- Job: connect a rotary actuator's output flange to the shelf that carries a water-jet block, and swing with it.
- Datum: the swing axis, with the block in its rest position; x forward, z up.
- Actuator: flat flange 76 across, eight M8 screws on a 54 circle, one of them straight ahead of the axis.
- Shelf: 10 thick, underside at z 56, from x 6 to 58. It reaches sideways over the actuator, so the block's middle is 69 from this piece.
- Loads: 150 N m from the actuator if the block jams, at worst on its far rear corner, where the force passes 109 from the axis and 197 to one side of this piece; jet reaction 183 N; 13 kg of block and bracket.
- Room: a hood lies 73 below the axis. The swing is about 70 degrees each way.
- Place of work: inside tanks, under spray.

One is fitted per robot, with 20 robots a year.

The largest load is a jam. It turns the plate in its own plane, and also bends it flatwise when the block catches to one side. The piece is a flat plate of 12 mm S355, laser-cut and painted.

Its outline is a disc of radius 50 round the axis, with straight flanks running up to a 52 mm edge under the shelf, where it is welded. The disc covers the actuator's flange and all eight screw heads, and clears the hood by 23 mm.

The edge at the shelf is the narrowest section. A jam puts up to 150 N m on it in the plate's plane: 12 × 52² / 6 = 5,400 mm³, so 28 MPa. The block hangs 69 mm to one side, and weight and jet together, about 310 N, bend the plate flatwise by 21 N m. That is 17 MPa over 1,248 mm³.

A jam on the block's far rear corner is much worse. There 150 N m make 1,380 N, which 197 mm to one side load the plate with 271 N m. Taken as flatwise bending, that is 217 MPa, and 234 MPa with weight and jet. The jam's 28 MPa in the plate's plane adds to this at a corner of the edge, which makes about 262 MPa. S355 yields at 355. A 10 mm plate would reach 371 MPa and could yield there, at a weld, which is why this one is 12 mm. Its edge must be welded along both faces: a fillet on one alone would tear.

Two changes are asked of the shelf's designer. The shelf ends level with the outer face of a 10 mm plate; it must reach 10 mm further, which is 8 mm past this one, to give the outer fillet a seat. It also carries nearly the same moment over 52 × 10 mm, about 330 MPa, and a jam twists it as well, so it could yield. It must be 12 mm thick too, with its underside kept at z 56, and the risers that stand on it must be cut 2 mm shorter at the foot.

Eight 9 mm holes take the M8 screws. They share a jam at about 700 N each, which clamping friction carries. A jam on the far rear corner, with weight and jet, also pulls at them with 292 N m: at most 292 / (4 × 0.027) = 2,700 N on one screw, well under its clamping force of about 10 kN.

CAD program (OpenSCAD, mm):

```openscad
// Bracket leg, drawn flat: the swing axis is at the origin, x is forward and y is the brief's z (up). The thickness is centred on z = 0.

$fn = 192;
eps = 0.01;

function ring(count, diameter, start = 0) =
    [for (k = [0 : count - 1]) let (angle = start + 360 * k / count) diameter / 2 * [cos(angle), sin(angle)]];

CLEARANCE = 9;  // M8
OUTPUT_SCREWS = ring(8, 54);
BRACKET_T = 12;  // at 10, a jam on the block's far rear corner could make the welded edge yield
BRACKET_R = 50;
SHELF_Z = 56;
SHELF_X = [6, 58];

// The outline drawn tight round the swing axis's disc and the shelf's edge.
module outline() {
    hull() {
        circle(r = BRACKET_R);
        polygon([[0, 0], [SHELF_X[1], SHELF_Z], [SHELF_X[0], SHELF_Z]]);
    }
}

// Round holes through the leg.
module holes(places, diameter) {
    for (place = places)
        translate(place)
            cylinder(d = diameter, h = BRACKET_T + 2 * eps, center = true);
}

module leg() {
    difference() {
        linear_extrude(height = BRACKET_T, center = true)
            outline();
        holes(OUTPUT_SCREWS, CLEARANCE);
    }
}

leg();
```
